Palm and fingers rest on this part, the upper half of a 35 mm joystick ball. It meets an ABS lower half at the equator, which has a lip of 16.05 mm outer radius, 1.4 mm high, topped by a welding ridge another 0.4 mm high. The two must end up concentric and joined for good, with no melt showing outside, and carry 300 N when someone leans on the ball. Sweat, knocks and indoor air are the surroundings, and the yearly number is 60,000.

To weld to the lower half it has to be the same plastic, so it is moulded in ABS. It is a plain half sphere with a 2.6 mm wall, even enough to cool without sink marks on the surface that the player sees.

Inside the rim is a step of 16.1 mm radius and 1.5 mm height, drafted by 2 degrees. It leaves 0.05 mm round the lip, which centres the halves, and 0.1 mm above it. The ridge is higher than that gap, so it touches first and melts into it. The outer rim, 1.4 mm wide, then closes on the lower half and carries the 300 N directly. The seam and the moulding gate both lie on the equator, where one buffing removes them.

The model, in CadQuery:

```python
"""Ball cap. The upper shell; its inner step is welded to the lower one's lip, so that the melt stays inside and the outer rims close dry."""

from math import radians, sqrt, tan
import cadquery as cq

DRAFT = 0.5
BALL_D = 35
BALL_WALL = 2.6
LIP_T = 1.2
LIP_H = 1.5


def slope(height, angle=DRAFT):
    return height * tan(radians(angle))


outer = BALL_D / 2
inner = BALL_D / 2 - BALL_WALL

result = (
    cq.Workplane("XZ")
    .moveTo(inner + LIP_T, 0)
    .lineTo(outer, 0)
    .threePointArc((outer / sqrt(2), outer / sqrt(2)), (0, outer))
    .lineTo(0, inner)
    .threePointArc((inner / sqrt(2), inner / sqrt(2)), (sqrt(inner**2 - LIP_H**2), LIP_H))
    .lineTo(inner + LIP_T - slope(LIP_H, 2), LIP_H)
    .close()
    .revolve(360, (0, 0, 0), (0, 1, 0))
)
```
